A robot's hand pinches leaflets and sweets of up to 50 g between a fixed jaw and this moving one. The datum is the hand servo's axis, with z up the arm and x toward the fixed jaw.
- The servo has a driven horn on one side and a free idler on the other, 36 mm apart over their faces. The idler can be drawn out a few tenths. Each has four M2 threads, 2.5 mm deep, on a 15 mm circle.
- The case is 23 mm wide and ends 11 mm below the axis; the jaw swings round it from shut to 60° open.
- A rubber pad, 30 x 12 x 1.5 mm, is glued on at z = -30. Its face must lie at x = 8.5 when shut.
- The fixed jaw begins at x = 11.5 beside the axis.
- Torque 0.7 N m lasting, 2 N m when somebody forces the hand.
- At most 60 mm below the axis. Twenty a year.

Held by the horn alone, the jaw would bend the servo's shaft whenever somebody pulled it. So it is a fork on horn and idler, printed in one piece in PA12 powder. The fork is 36.3 mm wide inside. The horn's side is the datum, and the idler is drawn out to the other cheek, so nothing squeezes the gears. The mouth flares to ease it on.

The cheeks are 2.35 mm thick, sunk to 1.5 mm under the screw heads so that short M2 screws use the whole thread. At 2 N m each of the horn's four screws pushes with 67 N, or 67 / (1.5 x 2) = 22 MPa on the plastic.

Round the axis the cheeks have an 11 mm radius, 0.5 mm short of the fixed jaw. The fork's floor is 19 mm down, and the case's corner swings at no more than 16. The pad's seat is flat at x = 7. Behind it the jaw is hollow, with a 2.5 mm wall under the pad and a back wall that thins to 1.7 mm at the hollow's foot, and it ends in a rounded tip 48 mm down.

The model, in CadQuery:

```python
"""Thumb. The moving jaw: a fork on the hand servo's horn and idler, about the y axis."""

import math

import cadquery as cq

THIN = 1.5
CLEAR_M2 = 2.3
HORN_PCD = 15
HORN_Z = 18
HORN_HOLES = [(HORN_PCD / 2, 0), (0, HORN_PCD / 2), (-HORN_PCD / 2, 0), (0, -HORN_PCD / 2)]  # servo horn, 4 x M2
FORK_PLAY = 0.3
IDLER_Z = HORN_Z + FORK_PLAY
YOKE_EYE = 7
HAND_W = 41
HAND_L = 49
GRIP_X = 8.5
GRIP_Z = -30
JAW_PAD = (30, 12, 1.5)  # the two rubber pads meet when the hand is shut
THUMB_FLAT = GRIP_X - JAW_PAD[2]
JAW_END = GRIP_Z - JAW_PAD[1] / 2
THUMB_OUTLINE = [(-11, 0), (-13.5, -27), (-4, -HAND_L - 4), (THUMB_FLAT, JAW_END), (THUMB_FLAT, -14), (11, 0)]

outline = (
    cq.Sketch()
    .polygon(THUMB_OUTLINE + THUMB_OUTLINE[:1])
    .vertices("<Y")
    .fillet(4)
    .reset()
    .vertices("<X")
    .fillet(35)
    .reset()
)
side = cq.Workplane("XZ", origin=(0, HAND_W / 2, 0))
thumb = side.placeSketch(outline).extrude(HAND_W).union(side.circle(11).extrude(HAND_W))

thumb = thumb.cut(
    cq.Workplane("XY", origin=(0, 0, -19)).box(40, HORN_Z + IDLER_Z, 40, centered=(True, True, False))
)

# the fork's mouth flares
mouth = (HORN_Z + IDLER_Z + 1.6) / 2
throat = mouth - 2 / math.tan(math.radians(68))
thumb = thumb.cut(
    cq.Workplane("YZ", origin=(-20, 0, 9.5))
    .polyline([(-throat, 0), (throat, 0), (mouth, 2), (-mouth, 2)])
    .close()
    .extrude(40)
)

# hollow
thumb = thumb.cut(
    cq.Workplane("XY", origin=(-2.5, 0, -19 - 14))
    .rect(14, 2 * HORN_Z - 1)
    .extrude(14)
    .edges("|Z")
    .fillet(3)
)

recess = side.circle(9.8).extrude((HAND_W - HORN_Z - IDLER_Z) / 2 - THIN)
thumb = thumb.cut(recess).cut(recess.mirror("XZ"))

horn_seat = cq.Workplane("XZ", origin=(0, HAND_W, 0))
thumb = thumb.cut(horn_seat.circle(YOKE_EYE / 2).extrude(2 * HAND_W))
thumb = thumb.cut(horn_seat.pushPoints(HORN_HOLES).circle(CLEAR_M2 / 2).extrude(2 * HAND_W))

result = thumb
```
